Beside a robotic mower's edge cutter, on the right, a guard keeps feet and hands away and slides along walls with up to 150 N of side push. Measured forward from the drive axle, up from the lawn and out from the bracket's face, the bracket has 4.6 mm holes for 3.9 mm screws at 146 and 244 mm forward, each at 58 and 80 mm up; the tyre (112 mm radius about a point 112 mm up) turns 4 mm behind that face, and its trim, 78.5 mm in radius, stands 7 mm in front of it. The cutter's round basket, centred 200 mm forward, sinks from 49.5 to 9.5 mm up and comes 2.3 mm through the face over a 31 mm width, and the guard may stand out 25 mm at most; 30,000 a year, outdoors.

Between the wheel's trim and the far side of the cutter the guard has to close a long gap, so it is a hollow ASA shell 246 mm long and 72 mm high, with a 2.6 mm wall. Its rear end overlaps the tyre but stays outside the turning trim. It stands 17 mm out, and two ribs on its face 1.4 mm more, which help to keep walls off the face.

Four bosses run from the shell's face back to the bracket. They don't share a wall's 150 N evenly: the middle of the ribs lies within 3 mm of the lower front boss, which may have to take nearly all of it. Over that boss's 50 mm² this is 3 MPa, far below the 40 MPa or so that ASA stands, and the shell hardly bends. The screws come from behind and don't show.

The lower edge lies 34 mm above the lawn, in the sinking basket's way, so a notch 4 mm deep, 46 mm wide at the rim and 43 mm at its bottom, lets the basket through with 1.7 mm to spare. The sides narrow toward the face, which lets the shell leave a plain two-part mould.

The model, in CadQuery:

```python
"""Edge guard."""

import math
import cadquery as cq

DRAFT = 1.5
OUTER_R = 4.5
BOSS_D = 8.6
PILOT_D = 3.2
GUARD_DEEP = 17
GUARD_PROUD = 1.4
GUARD_RIM = [(63, 57, 2), (76, 48.5, 2), (110, 48.5, 2), (121, 34, 2), (298, 34, 2), (309, 89, 2), (287, 106, 3), (85, 106, 24)]
GUARD_FACE = [(88, 62, 2), (93, 50.5, 2), (121, 50.5, 2), (132, 36, 2), (283, 36, 2), (291, 82, 2), (281, 89, 3), (100, 89, 20)]
GUARD_RIBS = [[(196, 56.5), (300, 56.5), (300, 61), (199, 61)], [(207, 50), (299, 50), (299, 54.5), (210, 54.5)]]
GUARD_CREASE, GUARD_STEP, GUARD_LEAN = 49.4, 1, 9  # below its crease the face steps back and leans in
GUARD_SCREWS, GUARD_NOTCH = [(x, z) for x in (146, 244) for z in (58, 80)], (178, 225, 4)  # the edge cutter sinks through the notch
EDGE_TOP = 101


def tan(degrees):
    return math.tan(math.radians(degrees))


def eased(corners, least):
    """The corners, none of them sharper than that radius."""
    return [(x, y, max(r, least)) for x, y, r in corners]


def outline(corners, off, z):
    """A closed wire of lines and corner arcs at height z, through corners (x, y, radius), counter-clockwise, moved outward by off."""
    points, turns = [cq.Vector(x, y, z) for x, y, _ in corners], []
    for k, (p, (_, _, r)) in enumerate(zip(points, corners)):
        a, b = (p - points[k - 1]).normalized(), (points[(k + 1) % len(points)] - p).normalized()
        q = p + cq.Vector(a.y + b.y, -a.x - b.x, 0) * (off / (1 + a.dot(b)))
        r = max(r + off * math.copysign(1, a.cross(b).z), 0.3)
        half = math.acos(-a.dot(b)) / 2
        turns.append((q - a * (r / math.tan(half)), q + (b - a).normalized() * (r / math.sin(half) - r), q + b * (r / math.tan(half))))
    edges = []
    for turn, following in zip(turns, turns[1:] + turns[:1]):
        edges.append(cq.Edge.makeThreePointArc(*turn))
        edges.append(cq.Edge.makeLine(turn[-1], following[0]))
    return cq.Wire.assembleEdges(edges)


def pin(x, y, d, z0, z1, draft):
    """A boss or a cored hole: d across at z0, narrowing toward z1."""
    high = z1 - z0
    return cq.Workplane(obj=cq.Solid.makeCone(d / 2, d / 2 - high * tan(draft), high, cq.Vector(x, y, z0), cq.Vector(0, 0, 1)))


def guard_body(off, rim=0, least=0):
    """The edge guard's form, its corners eased, then grown by off; x along the mower, y up, z out from its rim."""
    foot, face = eased(GUARD_RIM, least), eased(GUARD_FACE, least)
    wires = [outline(foot, off, rim), outline(foot, off - 0.1, 3 + off / 3), outline(face, off * 0.85, GUARD_DEEP + off)]
    return cq.Workplane(obj=cq.Solid.makeLoft(wires, True))


def guard_undercut(wall=0):
    """What the lean below the crease takes off the guard's face; with a wall, off the room behind it."""
    low, high, deep = GUARD_RIM[3][1] - 2, GUARD_CREASE + wall, GUARD_DEEP - GUARD_STEP - wall
    section = [(low, deep - (high - low) * tan(GUARD_LEAN)), (high - 0.6, deep), (high, deep + GUARD_STEP + 0.2), (high, 30), (low, 30)]
    return cq.Workplane("YZ").workplane(offset=GUARD_RIM[2][0] - 2).polyline(section).close().extrude(220)


def guard_notch():
    x0, x1, top = GUARD_NOTCH
    return (
        cq.Workplane("XY", origin=((x0 + x1) / 2, GUARD_RIM[3][1] + 1, -1))
        .rect(x1 - x0, 10)
        .extrude(top + 1, taper=20)
    )


def hanger_draft(z):
    """How far each face of the guard bracket's wall has drawn in at that height."""
    return 0.05 + (EDGE_TOP + 1 - z) * tan(0.55)


guard = guard_body(0).cut(guard_undercut())
for shape in GUARD_RIBS:
    rib = cq.Workplane("XY", origin=(0, 0, 4)).polyline(shape).close().extrude(21, taper=DRAFT)
    guard = guard.union(rib.intersect(guard_body(GUARD_PROUD)))
guard = guard.cut(guard_body(-2.6, -1, OUTER_R).cut(guard_undercut(2.6))).cut(guard_notch())

# the long hollow corner inside, where the lower wall meets the leaning face
guard = guard.edges(cq.selectors.BoxSelector((150, 37, 10), (260, 39, 12.5))).fillet(1.3)

# screw bosses, each with its cored hole from its top down to the wall
for x, z in GUARD_SCREWS:
    root, top = GUARD_DEEP - 1.8, -hanger_draft(z)
    guard = guard.union(pin(x, z, BOSS_D, top, root, -0.6)).cut(pin(x, z, PILOT_D, top, root - 0.8, 0.55))

result = guard
```
